- Holds the tail of a sealant cartridge and joins the gun's cartridge frame to its body.
- Datum: the cup's outer floor face, measured forward.
- Cartridges are 47 to 50 mm across and 215 to 220 mm long. The tail enters first, at a slant; the front end then seats at 230.5 mm.
- The cup turns on a fixed 24 mm shoulder. A 44 mm flange on that shoulder, its edges rounded by 0.5 mm, holds the floor from inside; a spring washer presses from behind with 130 N.
- Two straps run forward from the outside of the wall, on either side, and pull with 1,500 N together.
- Outdoor use; 100,000 a year.

A round cup in thin sheet is a plain deep-drawing job, so I use 1.5 mm mild steel S235. It also takes spot welds to the straps, and is powder coated with them.

The 52 mm bore gives the largest cartridge 2 mm of room to enter at a slant. The depth comes from the shortest: seated in front, its tail lies at 230.5 − 215 = 15.5 mm, so a rim at 18 mm keeps 2.5 mm of it.

The pull bends the floor between flange and wall. Spread evenly, it is 1,500/(2π × 21.5) = 11.1 N/mm on a 5.25 mm arm, or 155 MPa in 1.5 mm sheet. The two straps load it unevenly; I estimate 185 MPa against a yield of 235, still to be tested.

The inner corner radius of 2.5 mm leaves the floor flat under the whole flange. The pierced hole is 24.4 mm, for free turning.

The model, in OpenSCAD:

```openscad
// Rear cup.

$fn = 96;

SHEET = 1.5;  // rear cup and straps
CUP_BORE = 52;  // the rear cup takes the cartridge's tail at a slant
CUP_CORNER = 2.5;
CUP_R = CUP_BORE / 2 + SHEET;
SPACE = 229;
CARTRIDGE_L = 215;
TAIL_LAP = 2.5;
REAR_DEPTH = SHEET + SPACE - CARTRIDGE_L + TAIL_LAP;
BUSH_SHOULDER = 24;
SWIVEL_HOLE = BUSH_SHOULDER + 0.4;
eps = 0.01;

// A cylinder standing on z = 0 with its bottom edge rounded.
module round_bottomed(r, h, corner) {
    steps = $fn / 4;
    rotate_extrude()
        polygon(concat(
            [[0, 0]],
            [for (i = [0 : steps])
                let (a = -90 + 90 * i / steps)
                [r - corner + corner * cos(a), corner + corner * sin(a)]],
            [[r, h], [0, h]]
        ));
}

module drawn_cup(depth, thickness) {
    difference() {
        round_bottomed(CUP_R, depth, CUP_CORNER + thickness);
        translate([0, 0, thickness])
            round_bottomed(CUP_R - thickness, depth, CUP_CORNER);
    }
}

module cup() {
    difference() {
        drawn_cup(REAR_DEPTH, SHEET);
        translate([0, 0, -eps])
            cylinder(d = SWIVEL_HOLE, h = REAR_DEPTH + 2 * eps);
    }
}

cup();
```
